An operator steers a hanging tool by two upright grips. Between them, this guard keeps hands and body away from the valves behind, and carries a small push-button box. Positions are across from the middle, and down from the handlebar's centreline.

- Grips: 33 mm in diameter, at ±220 mm, from 43 to 288 mm down. Leave 50 mm beside each for knuckles.
- Fixing: the front faces of two handlebar clamps, each with an M6 screw at ±52 mm, 20 mm down.
- Button box: 90 mm wide, 33 to 195 mm down; two M5 screws on the middle line, 93 and 173 mm down; a 15 mm cable gland at −25 mm, 88 mm down.
- A body may lean on it with 250 N.
- The operator moves its weight all day.
- 20 a year.

It rides on the tool, so it should be light: 4 mm aluminium 6061, laser-cut, deburred and painted. 250 N at the button box, 113 mm below the screws, bends the plate to about 38 MPa over its whole width, or to 177 MPa if only the 60 mm in front of the clamps shared it. 6061-T6 bears both.

The guard is 276 mm wide, which leaves 65 mm to each grip. It uses the clamps' own lower screws, through two 6.6 mm holes, so it needs no bracket. Its top edge lies 10 mm below the bar's centreline and drops a little outside the clamps.

Two 5.5 mm holes hold the button box from behind, and a 17 mm hole passes its gland. Between the sides, the lower edge runs just under the box. At the sides two feet reach 246 mm down, beside the grips, where the hands are. The corners at the sides and feet are rounded.

The part in FreeCAD (millimetres):

```python
"""Hand guard: x runs across from the middle and z upward; z = 0 lies 122 mm above the handlebar's centreline, which is at BAR_Z."""

import FreeCAD as App
import Part
from FreeCAD import Vector

Y = Vector(0, 1, 0)
SIDES = (-1, 1)
CLEAR = {4: 4.5, 5: 5.5, 6: 6.6, 8: 9, 10: 11, 12: 13.5, 16: 17.5}  # ISO 273 medium
BAR_Z = -122
CLAMP_Y, CLAMP_BOLTS, GUARD_T, PENDANT_Z, PENDANT_GLAND = 52, 20, 4, -255, (45, 25)


def both(half):
    return (-half, half)


def upright(points, t):
    """A plate in the XZ plane, centred on y = 0; a third number rounds that corner."""
    corners = [Vector(point[0], -t / 2, point[1]) for point in points]
    plate = Part.Face(Part.makePolygon(corners + corners[:1])).extrude(Y * t)
    for point in points:
        if len(point) > 2:
            middle = Vector(point[0], 0, point[1])
            edges = [e for e in plate.Edges if e.CenterOfMass.distanceToPoint(middle) < 0.001]
            plate = plate.makeFillet(point[2], edges)
    return plate


def pierce(plate, points, d, t):
    """Holes through an upright plate."""
    return plate.cut([Part.makeCylinder(d / 2, t, Vector(x, -t / 2, z), Y) for x, z in points])


CLAMP_SCREWS = [(side * CLAMP_Y, BAR_Z + up) for side in SIDES for up in both(CLAMP_BOLTS)]

top, half = BAR_Z - CLAMP_BOLTS + 10, 138
guard = upright([(-half, top - 14, 14), (-half, -368, 6), (-half + 22, -368, 6), (-half + 34, -318, 40), (half - 34, -318, 40), (half - 22, -368, 6), (half, -368, 6), (half, top - 14, 14),
                 (CLAMP_Y + 30, top - 14), (CLAMP_Y + 15, top), (-CLAMP_Y - 15, top), (-CLAMP_Y - 30, top - 14)], GUARD_T)
guard = pierce(guard, CLAMP_SCREWS[::2], CLEAR[6], GUARD_T)
guard = pierce(guard, [(0, PENDANT_Z + z) for z in both(40)], CLEAR[5], GUARD_T)
guard = pierce(guard, [(-PENDANT_GLAND[1], PENDANT_Z + PENDANT_GLAND[0])], 17, GUARD_T)

result = guard
Part.show(result)
```
